- Closes the front of a staple magazine and forms the rear and sides of the channel in which a blade drives one staple.
- Datum: centreline, sole, and the channel's front wall; depths run to the rear.
- Staple: 32 mm over the legs, wire 1.9 wide and 0.9 thick, legs up to 18 mm. It arrives on a track 29.5 mm wide with its top at height 23.9.
- Blade: 32.5 x 1.8 mm, up to 900 N.
- Front wall: a separate plate 36 mm wide and 2.8 mm thick, which must slide 3 mm vertically and stay parallel.
- Magazine rail: 36.4 mm wide, front end at depth 5.15, side slots at height 16 to 19. M3 screws come up through its floor at depths 10.5 and 18, with a 0.15 mm spring strip on the floor at height 2.5.
- Housing pockets: out to ±26.3, height 2.85 to 7.25, back to depth 9.1.
- Piercing hooks pass the lower corners 16 mm from the centreline at the sole and 22 mm at height 5.6; they reach back to depth 3.
- 4,000 a year.

Wire scrapes along this piece all day, and its outline has cheeks, wings and a foot. Metal injection moulding in 42CrMo4 forms all that in one draw; the grooves are then milled and the piece hardened.

The wall is 3 mm thick, and its front face lies 2.05 mm behind the front wall, the wire's width plus 0.15. Cheeks 32.8 mm apart guide both staple and blade. Grooves in them hold the sliding plate with 0.1 mm of play, so the channel keeps its depth wherever that plate stands.

The window has the staple's shape, flared at the rear. Its lower edge under the crown is 0.1 mm below the track, so strips don't catch, and the blade shears the first staple off there.

A foot clamps the spring strip to the floor and takes both screws. Lugs enter the rail's side slots, and wings fill the housing's pockets, which locks the magazine in place. The lower corners are cut away for the hooks.

CAD program (CadQuery, mm):

```python
"""Rear plate."""

import cadquery as cq

CROWN, WIRE_W, WIRE_T = 32, 1.9, 0.9
LEG_X, CHANNEL, CHEEK_X = CROWN / 2 - WIRE_T, WIRE_W + 0.15, CROWN / 2 + 0.4
RAIL_T = 1
TRACK_T = 0.8
RAIL_X = 18.2
RAIL_Z = 0.7
KEY_Z, KEY_H, WING_X, WING_Y, WING_ZS = 16, 3, 26, -9, (3, 7)  # the rail's side slots take the lugs, and the wings lock the magazine in the housing
TRACK_Z = RAIL_Z + RAIL_T
TRACK_TOP = 23.9
TRACK_FRONT, FLOOR_Z = -CHANNEL - 3, TRACK_Z + TRACK_T
FLOOR_SCREWS = [(0, -10.5), (0, -18)]
FOOT_X = 5
FOOT_Y = -21.5
FOOT_TOP = 9
STRIP_T = 0.15
SOLE_Z = FLOOR_Z + STRIP_T
SHEAR_Z = TRACK_TOP - 0.1
PLATE_X, PLATE_T, NOSE_Z, NOSE_TOP = 18, 2.8, 0.3, 35
GIB_X, GIB_Y, GIB_PLAY, HOOK_ROOM = 20.4, 4.7, 0.05, -3.4


def aft(y, z=0):
    """Workplane (x, z) that looks to the rear."""
    return cq.Workplane("XZ", origin=(0, y, z))


def symmetric(*half):
    """A closed outline from the corners of its right half."""
    return [*half, *((-x, z) for x, z in reversed(half))]


def staple_window(flare):
    """The opening that crown and legs pass through; its inner edge is the shear edge."""
    inner, outer, low = LEG_X - 0.25 - flare, CHEEK_X + flare, 4.5 - flare
    points = symmetric((inner, SHEAR_Z - flare), (inner, low), (outer, low), (outer, SHEAR_Z + 1.7 + flare))
    return (
        cq.Sketch()
        .polygon([*points, points[0]])
        .vertices(">>Y[1]").fillet(0.8).reset()
        .vertices("<Y").fillet(0.5).reset()
        .vertices(">Y").fillet(0.6).reset()
    )


def rear_plate_blank():
    low, high = WING_ZS
    # A cheek guides the blade and the staple's leg
    cheek_w = GIB_X + 1 - CHEEK_X
    cheeks = (
        aft(GIB_Y, NOSE_TOP / 2)
        .rarray(2 * CHEEK_X + cheek_w, 1, 2, 1)
        .rect(cheek_w, NOSE_TOP)
        .extrude(GIB_Y + CHANNEL)
        .edges("|Y").fillet(1)
    )
    web = aft(-CHANNEL, NOSE_TOP / 2).rect(2 * (GIB_X + 1), NOSE_TOP).extrude(-CHANNEL - TRACK_FRONT)
    body = (
        aft(GIB_Y)
        .polyline(symmetric((14, NOSE_Z), (GIB_X, 5.6), (GIB_X, NOSE_TOP)))  # the hooks' points pass the cut corners
        .close()
        .extrude(GIB_Y - TRACK_FRONT)
        .edges("|Y and >Z").fillet(1.5)
        .intersect(web.union(cheeks))
    )
    nose = (
        aft(HOOK_ROOM)
        .polyline(symmetric((RAIL_X, NOSE_Z), (RAIL_X, low), (WING_X, low), (WING_X, high)))
        .close()
        .extrude(HOOK_ROOM - TRACK_FRONT)
        .edges("|Y and <Z").fillet(1)
    )
    foot = (
        aft(TRACK_FRONT, (SOLE_Z + FOOT_TOP) / 2)
        .rect(2 * FOOT_X, FOOT_TOP - SOLE_Z)
        .extrude(TRACK_FRONT - FOOT_Y)
        .edges("|Y").fillet(1)
    )
    # A wing sits in the housing, and a lug carries the rail
    wings = (
        aft(TRACK_FRONT, (low + high) / 2)
        .rarray(RAIL_X + 0.3 + WING_X, 1, 2, 1)
        .rect(WING_X - RAIL_X - 0.3, high - low)
        .extrude(TRACK_FRONT - WING_Y)
    )
    lugs = (
        aft(TRACK_FRONT, KEY_Z + (KEY_H + 0.2) / 2)
        .rarray(RAIL_X - RAIL_T + GIB_X, 1, 2, 1)
        .rect(GIB_X - RAIL_X + RAIL_T, KEY_H - 0.4)
        .extrude(TRACK_FRONT - WING_Y)
    )
    window = (
        aft(-CHANNEL)
        .placeSketch(
            staple_window(0),
            staple_window(0).moved(cq.Location(cq.Vector(0, 0, -CHANNEL - HOOK_ROOM))),
            staple_window(0.5).moved(cq.Location(cq.Vector(0, 0, -CHANNEL - TRACK_FRONT))),
        )
        .loft(ruled=True)
    )
    return body.union(nose).union(foot).union(wings).union(lugs).cut(window)


# The front plate slides in the cheeks' grooves, which fix the depth of the staple channel
groove = cq.Workplane("XY", origin=(0, -GIB_PLAY, 0)).box(
    2 * (PLATE_X + 0.1), PLATE_T + 2 * GIB_PLAY, NOSE_TOP, centered=(True, False, False)
)
screws = cq.Workplane("XY").pushPoints(FLOOR_SCREWS).circle(3 / 2).extrude(FOOT_TOP)

result = rear_plate_blank().cut(groove).cut(screws)
```
